The video transmitter on a drone's leg sits in a shallow plastic box, and the box needs a cover.

- Box opening face: 90.5 × 122 mm outside, corners of 2.5 mm radius. Datum is its centre.
- Bosses for 2.9 mm tapping screws at ±40.25 across and ±56 along.
- The transmitter gives off 6 W. Its heat sink is 46 × 70 mm, about central, and its top lies 3.4 mm under the cover. The box's back wall is vented too.
- The cover may stand up to 2 mm above the box's rim.
- Outdoors, dry weather, with propeller wash over it. It comes off for service.
- 60 a year.

Heat decides this cover. Seven slots, each 44 × 3 mm at 9 mm pitch, open about 910 mm² right over the heat sink, so air can pass between them and the vents at the back. At 3 mm wide, the slots keep fingers and larger stones off the transmitter.

It is a flat plate of sintered PA12, 1.6 mm thick, and carries no load beyond its own screws. It is 90.1 mm wide, 0.2 mm short of the box at each side, and matches the box's 122 mm length and corner radius. The four 3.2 mm holes clear the 2.9 mm screws, so these bite only in the bosses.

CAD program (CadQuery, mm):

```python
"""Radio lid. x and y are measured from a point on the drone's leg; the centre of the box's face is at (-59.75, 287)."""

import cadquery as cq

RADIO_X = (-105, -14.5)
RADIO_Z = (226, 348)
RADIO_WALL = 1.6
LID_SCREWS = [(x, z) for x in (RADIO_X[0] + 5, RADIO_X[1] - 5) for z in (RADIO_Z[0] + 5, RADIO_Z[1] - 5)]

centre = (sum(RADIO_X) / 2, sum(RADIO_Z) / 2)

result = (
    cq.Workplane("XY")
    .center(*centre)
    .rect(RADIO_X[1] - RADIO_X[0] - 0.4, RADIO_Z[1] - RADIO_Z[0])
    .extrude(RADIO_WALL)
    .edges("|Z")
    .fillet(2.5)
    .cut(cq.Workplane("XY").pushPoints(LID_SCREWS).circle(1.6).extrude(RADIO_WALL))
    .cut(cq.Workplane("XY").center(*centre).rarray(1, 9, 1, 7).slot2D(44, 3).extrude(RADIO_WALL))
)
```
